- Right half of the outer shell of a 12 kg camera aircraft; it meets the left half on the upright middle plane. 200 a year.
- Datum: middle of the wing's trailing edge; y forward, z up.
- The wing, of 300 mm chord set at 4°, lies on top from y = 0.
- Inside: a battery 120 wide, 96 long and 158 high, from y = 336 and z = −122, lifted out upwards, with wiring beside it; a parachute pack 108 × 138 about y = −75, thrown upwards.
- A camera swings out of the belly between y = 540 and 735.
- The motor plate, 104 mm across, stands at y = 817, z = −6. The motor behind it needs cooling air from outside.
- Tail rods of 10 and 6 mm leave at y = −715 and −800, 43° above level. The tail's lead leaves between them at y = −758, through a 12 mm hole.
- Two launch lugs are screwed on under the belly, about y = −110 and 285. In this half each has two 3.5 mm screws, 16 mm from the middle plane and 26 mm before and behind the lug's middle.
- A satellite antenna's lead enters from above at y = −495, 9 mm from the middle plane, through a 12 mm hole. A cap closes the rear end, with a 2.2 mm screw at y = −829, z = 41.5.
- Behind the parachute a latch housing fills the top of the shell, back to y = −192 at its sill, z = −8.
- Plywood frames and keels take the point loads; the shell ties them together, at 7.8 g in a launch and at 26 g in a parachute landing, on a foam pad glued under the belly from y = 245 to 505.
- Sun, dust and rough handling.

This is a shell 1.66 m long, needed 200 times a year. An injection mould of that size would never pay, so I vacuum-form it in ASA, which stands sunlight. The wall is 1.2 mm, since frames carry the point loads.

Splitting on the middle plane lets each half leave its tool sideways. Top and bottom fall away from the seam by 1.5° for that. The half is 95 mm wide at the battery: 60 mm of pack, then room for the leads. Behind the parachute it narrows to a boom, 28 to 33 mm in half width at the tail rods.

The openings are routed after forming, with 2 mm corner radii: one over the battery, one for wing and parachute, one for the camera and a small air inlet under the chin. The battery opening runs from y = 332 to 499, so the pack lifts straight out. The tail rods get holes 0.5 mm over size, drilled in a jig.

The model, in CadQuery:

```python
"""Right fuselage half."""

from math import cos, hypot, pi, radians, sin, tan
import cadquery as cq

X = cq.Vector(1, 0, 0)
Z = cq.Vector(0, 0, 1)
UPPER, LOWER = 1, -1
INCIDENCE = 4
TAIL_AT, DIHEDRAL = (0, -903, 5), 43
SHELL = 1.2
RIM = 0.09
SEAM = 0.8  # round a hatch
TRIM_RADIUS = 2  # left by the router in the corners of openings
EDGE, WEDGE = 1, 100
CHORD = 300
WING_SLOPE = 4  # of the lower side
TAIL_SPAR, TAIL_PIN, TAIL_PLUG = (188, 10), (103, 6), 145
HUMP_FRONT = 315
HULL = ((-850, 24, -5, 44, 20, 2, 2), (-750, 31, -19, 45, 13, 2.1, 2.1), (-600, 38, -36, 41, 4, 2.3, 2.3), (-480, 45, -52, 36, -3, 2.7, 2.5), (-330, 60, -89, 27, -12, 3.6, 2.8),
        (-185, 75, -137, 23, -21, 4.2, 3.1), (0, 91, -183, 38, -38, 2.5, 3.2), (150, 95, -192, 62, -42, 2.3, 3.2), (320, 95, -188, 75, -40, 2.2, 3.2), (480, 94, -172, 69, -36, 2.2, 3.1),
        (620, 87, -146, 65, -27, 2.2, 2.9), (740, 74, -108, 60, -16, 2.1, 2.4), (840, 54, -55, 48, -4, 2, 2))
SEAM_DRAFT = 1.5  # of each half
NOSE = 824
BOOM_END = -836
RUN_OUT = 60  # the lines run on so far past both ends
CAP_SCREW = (-829, 41.5)
HATCH = (333, 498)
HATCH_SILL = -12
CHUTE_HATCH, CHUTE_SILL, HOUSING_END = -150, -8, -192
BELLY_CUT = ((538, -152), (736, -90))  # for the camera
INLET_CUT = ((768, -80), (798, -66))  # cooling air for the motor, under the chin; it leaves through the camera opening
GNSS_Y = -495
GNSS_LEAD = 9
LEAD_HOLE = 12  # passes a lead with its plug
LID_LEAN = 8
LAUNCH_PINS = {"rear": -110, "front": 285}
LUG_SCREWS = ((16, 26), (16, -26))
SEAT_Z = -1.5  # under the wing's flat underside
WING_SET = cq.Location((0, 0, 0), (1, 0, 0), INCIDENCE)
TAIL_SET = cq.Location(TAIL_AT, (0, 1, 0), -DIHEDRAL)


def spot(frame, *point):
    return cq.Vector(*(frame * cq.Location(point)).toTuple()[0])


def way_in(frame, *way):
    return spot(frame, *way) - spot(frame, 0, 0, 0)


def slope(angle):
    return tan(radians(angle))


def nose_poles(chord, angle, inset=0.0):
    """Bezier poles (y, height) from the end of the wedge to the leading edge."""
    run = chord - WEDGE
    crest = EDGE + (WEDGE + 0.45 * run) * slope(angle)
    return [(WEDGE, EDGE + WEDGE * slope(angle) - inset), (WEDGE + 0.45 * run, crest - inset), (WEDGE + 0.85 * run - inset / 2, 0.94 * crest - inset), (chord - inset, 0.47 * crest - 0.7 * inset), (chord - inset, RIM)]


def bezier(poles, t):
    while len(poles) > 1:
        poles = [(a[0] + (b[0] - a[0]) * t, a[1] + (b[1] - a[1]) * t) for a, b in zip(poles, poles[1:])]
    return poles[0]


def last_up_to(values, limit):
    """Index of the last of these rising values that is not above the limit."""
    return sum(value <= limit for value in values) - 1


def hull_row(y):
    """Half width, bottom, top, widest line and fullness at a station."""
    k = min(max(last_up_to([r[0] for r in HULL], y), 0), len(HULL) - 2)
    rate = lambda i, j: (HULL[min(i + 1, len(HULL) - 1)][j] - HULL[max(i - 1, 0)][j]) / (HULL[min(i + 1, len(HULL) - 1)][0] - HULL[max(i - 1, 0)][0])
    h = HULL[k + 1][0] - HULL[k][0]
    t = (y - HULL[k][0]) / h
    return [(1 + 2 * t) * (1 - t) ** 2 * HULL[k][j] + t * (1 - t) ** 2 * h * rate(k, j) + t * t * (3 - 2 * t) * HULL[k + 1][j] + t * t * (t - 1) * h * rate(k + 1, j) for j in range(1, 7)]


def hull_z(x, y, face=UPPER):
    half, bottom, top, mid, above, below = hull_row(y)
    n, reach = (above, top - mid) if face == UPPER else (below, mid - bottom)
    return mid + face * (reach - abs(x) * slope(SEAM_DRAFT)) * max(1 - abs(x / half) ** n, 0) ** (1 / n)


def hull_x(y, z):
    half, bottom, top, mid, above, below = hull_row(y)
    n, reach = (above, top - mid) if z > mid else (below, mid - bottom)
    x = 0
    for _ in range(5):
        x = half * max(1 - abs((z - mid) / (reach - x * slope(SEAM_DRAFT))) ** n, 0) ** (1 / n)
    return x


def hull_points(y, inset=0.0, count=24):
    """The right half of a section, from the top down, at even steps."""
    half, bottom, top, mid, above, below = hull_row(y)
    fine = []
    for k in range(481):
        s, c = sin(pi * k / 480), cos(pi * k / 480)
        n, reach = (above, top - mid - inset) if c > 0 else (below, mid - bottom - inset)
        r = (abs(s) ** n + abs(c) ** n) ** (-1 / n)
        x = (half - inset) * r * s
        fine.append(cq.Vector(x, y, mid + (reach - x * slope(SEAM_DRAFT)) * r * c))
    run = [0]
    for a, b in zip(fine, fine[1:]):
        run.append(run[-1] + (b - a).Length)
    points = [fine[0]]
    for k in range(1, count):
        s = run[-1] * k / count
        i = last_up_to(run, s)
        points.append(fine[i] + (fine[i + 1] - fine[i]) * ((s - run[i]) / (run[i + 1] - run[i])))
    return [*points, fine[-1]]


def hull_flank(y, inset, back=False):
    points = hull_points(y, inset)[:: -1 if back else 1]
    step = (points[1] - points[0]).Length
    drop = slope(SEAM_DRAFT) * (1 if back else -1)
    ends = [cq.Vector(1, 0, drop) * step, cq.Vector(-1, 0, drop) * step]
    return cq.Edge.makeSpline(points, tangents=ends, parameters=[float(k) for k in range(len(points))], scale=False)


def hull_section(y):
    """The closed outline of the shell at a station."""
    outer, inner = hull_flank(y, 0), hull_flank(y, SHELL, True)
    return cq.Wire.assembleEdges([
        outer,
        cq.Edge.makeLine(outer.endPoint(), inner.startPoint()),
        inner,
        cq.Edge.makeLine(inner.endPoint(), outer.startPoint()),
    ])


def hull_stations(y0, y1, step=30):
    count = max(round((y1 - y0) / step), 3)
    return [y0 + (y1 - y0) * k / count for k in range(count + 1)]


def from_wing(y, z):
    p = spot(WING_SET, 0, y, z)
    return p.y, p.z


def leaning(y, z):
    """The station at height z of a seam that leans back from the sill, where it stands at y."""
    return y - LID_LEAN * (z - CHUTE_SILL) / (hull_z(0, CHUTE_HATCH) - CHUTE_SILL)


def fuselage_cuts():
    """The openings in side view, each from outside the shell back to outside: battery hatch, wing and parachute, camera, air inlet."""
    front = HUMP_FRONT + SEAM
    poles = nose_poles(CHORD, WING_SLOPE, -0.7)
    saddle = [from_wing(y, -z) for y, z in (bezier(poles, k / 16) for k in range(16))]
    return [[(HATCH[0] - SEAM, 95), (HATCH[0] - SEAM, HATCH_SILL - SEAM), (HATCH[1] + SEAM, HATCH_SILL - SEAM), (HATCH[1] + SEAM, 95)],
            [(leaning(HOUSING_END - 0.2, 95), 95), (leaning(HOUSING_END - 0.2, CHUTE_SILL - SEAM), CHUTE_SILL - SEAM), (0, CHUTE_SILL - SEAM), (0, SEAT_Z), *saddle, from_wing(CHORD + 1, -0.6), from_wing(front, -0.6), from_wing(front, 80)],
            *([(y1, -200), (y1, z1), (y0, z0), (y0, -200)] for (y0, z0), (y1, z1) in (BELLY_CUT, INLET_CUT))]


def opening(points):
    """An opening with the router's radius in its corners."""
    turns = [(b, (b[0] - a[0]) * (c[1] - b[1]) - (b[1] - a[1]) * (c[0] - b[0]), hypot(b[0] - a[0], b[1] - a[1]) * hypot(c[0] - b[0], c[1] - b[1])) for a, b, c in zip(points, points[1:], points[2:])]
    sharp = [b for b, turn, size in turns if turn > 0.8 * size]
    return (
        cq.Workplane("YZ", origin=(-5, 0, 0))
        .polyline(points)
        .close()
        .extrude(115)
        .edges("|X")
        .filter(lambda e: any(hypot(e.Center().y - y, e.Center().z - z) < 1e-4 for y, z in sharp))
        .fillet(TRIM_RADIUS)
    )


def hull_normal(y, z):
    """The direction square to the outside."""
    return cq.Vector(2, hull_x(y - 1, z) - hull_x(y + 1, z), hull_x(y, z - 1) - hull_x(y, z + 1)).normalized()


def lug_screw_places(name):
    y = LAUNCH_PINS[name]
    return [cq.Vector(dx, y + dy, round(hull_z(dx, y + dy, LOWER) - 4, 1)) for dx, dy in LUG_SCREWS]


def fuselage_holes():
    """Place, direction and diameter of the holes that are drilled in this half."""
    drilled = [(at, Z, 4.5) for name in LAUNCH_PINS for at in lug_screw_places(name)]
    for y, d in ((TAIL_SPAR[0], TAIL_SPAR[1] + 0.5), (TAIL_PIN[0], TAIL_PIN[1] + 0.5), (TAIL_PLUG, LEAD_HOLE)):
        drilled.append((spot(TAIL_SET, 40, y, 0), way_in(TAIL_SET, -1, 0, 0), d))
    out = hull_normal(*CAP_SCREW)
    cap_screw = cq.Vector(hull_x(*CAP_SCREW), *CAP_SCREW) + out * 0.1  # on the paint
    drilled.append((cap_screw + out * 4, out * -1, 2.5))
    drilled.append((cq.Vector(GNSS_LEAD, GNSS_Y, hull_z(0, GNSS_Y) + 4), Z * -1, LEAD_HOLE))
    return drilled


shell = cq.Solid.makeLoft([hull_section(y) for y in hull_stations(BOOM_END - RUN_OUT, NOSE + RUN_OUT)])
bounds = cq.Workplane().box(110 - RIM, NOSE - BOOM_END, 310, centered=False).translate((RIM, BOOM_END, -210))
half = cq.Workplane(obj=shell).intersect(bounds)

for points in fuselage_cuts():
    half = half.cut(opening(points))

for at, way, d in fuselage_holes():
    half = half.cut(cq.Workplane(obj=cq.Solid.makeCylinder(d / 2, 12, at, way)))

result = half
```
